A gearmotor turns a lift's ball screw through a jaw coupling, and both the motor and the screw's free end need a common support on the robot's floor, 55 mm below their axis. From the motor's mounting face along that axis, the coupling (26 mm across) fills 19 to 53 mm and a 22 × 7 bearing ends at 72; the motor has a 30 mm pilot and four M5 threads on a 42 mm circle, at 45°, and the floor takes M5 screws from below, 11 to each side, at 18 and 52 mm. Circuit boards leave 68 mm of width, the torque peaks at 4.2 N m and the screw's thrust is taken elsewhere; we need 100 a year.

Motor and screw must share one axis, or the coupling works all the time. So I make one U from 6061 plate and bore the motor's register and the bearing's seat in line.

The U is 40 wide and 72 long. The motor's wall is 8 thick and the bearing's 10. The 7 mm bearing can slide in its through bore, as it takes no thrust. The base is 16 thick, which leaves 26 mm under the coupling and room for M5 threads from below. Inside corners have a 12 mm radius, for a stout cutter.

The motor's screws go in from between the walls, where no key fits in line. Four 5.5 mm holes in the bearing's wall, opposite the screws, let a long key through. At the feet, 4.2 N m across 22 mm gives 190 N, which the four screws hold easily.

The model, in build123d:

```python
"""Lift bracket, in the robot's coordinates: the motor's mounting face lies at y = -112, the floor at z = 26 and the axis at x = 0, z = 81; +y runs from the motor to the screw."""

import math
from build123d import *

def sin(degrees):
    return math.sin(math.radians(degrees))


def cos(degrees):
    return math.cos(math.radians(degrees))


def tan(degrees):
    return math.tan(math.radians(degrees))


CLEAR = {3: 3.4, 4: 4.5, 5: 5.5, 6: 6.6}  # clearance holes, ISO 273
PITCH = {3: 0.5, 4: 0.7, 5: 0.8, 6: 1, 8: 1.25}
CORE = {3: 2.5, 4: 3.3, 5: 4.2, 6: 5, 8: 6.8}
LEAD_IN = 0.4
UNDER_Z = 23
SHEET = 3
FLOOR_Z = UNDER_Z + SHEET
LOW_Z = 81
SUPPORT_Y = -40
SUPPORT_T = 10
SUPPORT_X = 20
SUPPORT_D = 22
LIFT_MOTOR_Y, LIFT_WALL_T, LIFT_WEB_Z = -112, 8, 42
LIFT_FEET = [(x, y) for x in (-11, 11) for y in (-60, -94)]
MOTOR_PILOT = 30
MOTOR_PCD = 42
MOTOR_HOLES = [(MOTOR_PCD / 2 * cos(a), MOTOR_PCD / 2 * sin(a)) for a in (45, 135, 225, 315)]


def holes(plane, table, depth):
    """Holes of several sizes from rows of (u, v, diameter)."""
    add([plane.location * Pos(u, v, -depth) * Solid.make_cylinder(d / 2, depth) for u, v, d in table], mode=Mode.SUBTRACT)


def turned(profile):
    """The solid that a profile of (radius, z) gives about z."""
    return Solid.revolve(Plane.XZ * outline(profile), 360, Axis.Z)


def lead_in(plane, table):
    """Chamfers at the mouths of bores, from rows of (u, v, diameter)."""
    add([plane.location * Pos(u, v, -LEAD_IN) * Solid.make_cone(d / 2, d / 2 + LEAD_IN, LEAD_IN) for u, v, d in table], mode=Mode.SUBTRACT)


def tapped(plane, points, m, thread):
    """Blind tapped holes: the thread at its major diameter, then the core hole and the drill's point."""
    core, deep = CORE[m] / 2, thread + 2 * PITCH[m]
    cutter = turned([(0, 0), (m / 2, 0), (m / 2, -thread), (core, -thread), (core, -deep), (0, -deep - core / tan(59))])
    add([plane.location * Pos(*p) * cutter for p in points], mode=Mode.SUBTRACT)


def outline(points):
    """A face from corners (u, v) or (u, v, radius)."""
    face = Face(Wire.make_polygon([(p[0], p[1], 0) for p in points]))
    face = face if face.normal_at().Z > 0 else -face
    for p in points:
        if len(p) > 2 and p[2]:
            face = face.fillet_2d(p[2], [min(face.vertices(), key=lambda v: math.hypot(v.X - p[0], v.Y - p[1]))])
    return face


def at_x(x, way=1):
    """A plane across x that looks along `way`; its sketch has y and z, with y reversed if it looks to -x."""
    return Plane((x, 0, 0), (0, way, 0), (way, 0, 0))


def at_y(y, way=-1):
    """A plane across y that looks along `way`; its sketch has x and z, with x reversed if it looks to +y."""
    return Plane((0, y, 0), (-way, 0, 0), (0, way, 0))


def at_z(z, way=1):
    """A level plane that looks along `way`; its sketch has x and y, with y reversed if it looks down."""
    return Plane((0, 0, z), (1, 0, 0), (0, 0, way))


def flip(points, u=1, v=1):
    return [(u * p[0], v * p[1]) for p in points]


wall, support = LIFT_MOTOR_Y + LIFT_WALL_T, SUPPORT_Y - SUPPORT_T
with BuildPart() as bracket:
    top = LOW_Z + SUPPORT_X
    extrude(at_x(0) * outline([(LIFT_MOTOR_Y, FLOOR_Z), (SUPPORT_Y, FLOOR_Z), (SUPPORT_Y, top), (support, top), (support, LIFT_WEB_Z, 12), (wall, LIFT_WEB_Z, 12), (wall, top), (LIFT_MOTOR_Y, top)]), amount=SUPPORT_X, both=True)
    holes(at_y(LIFT_MOTOR_Y), [(0, LOW_Z, MOTOR_PILOT), *[(u, LOW_Z + v, CLEAR[5]) for u, v in MOTOR_HOLES]], LIFT_WALL_T)
    holes(at_y(SUPPORT_Y, 1), [(0, LOW_Z, SUPPORT_D), *[(u, LOW_Z + v, CLEAR[5]) for u, v in MOTOR_HOLES]], SUPPORT_T)  # the small ones let the driver through
    lead_in(at_y(LIFT_MOTOR_Y), [(0, LOW_Z, MOTOR_PILOT)])
    lead_in(at_y(SUPPORT_Y, 1), [(0, LOW_Z, SUPPORT_D)])
    tapped(at_z(FLOOR_Z, -1), flip(LIFT_FEET, v=-1), 5, 9)

result = bracket.part
```
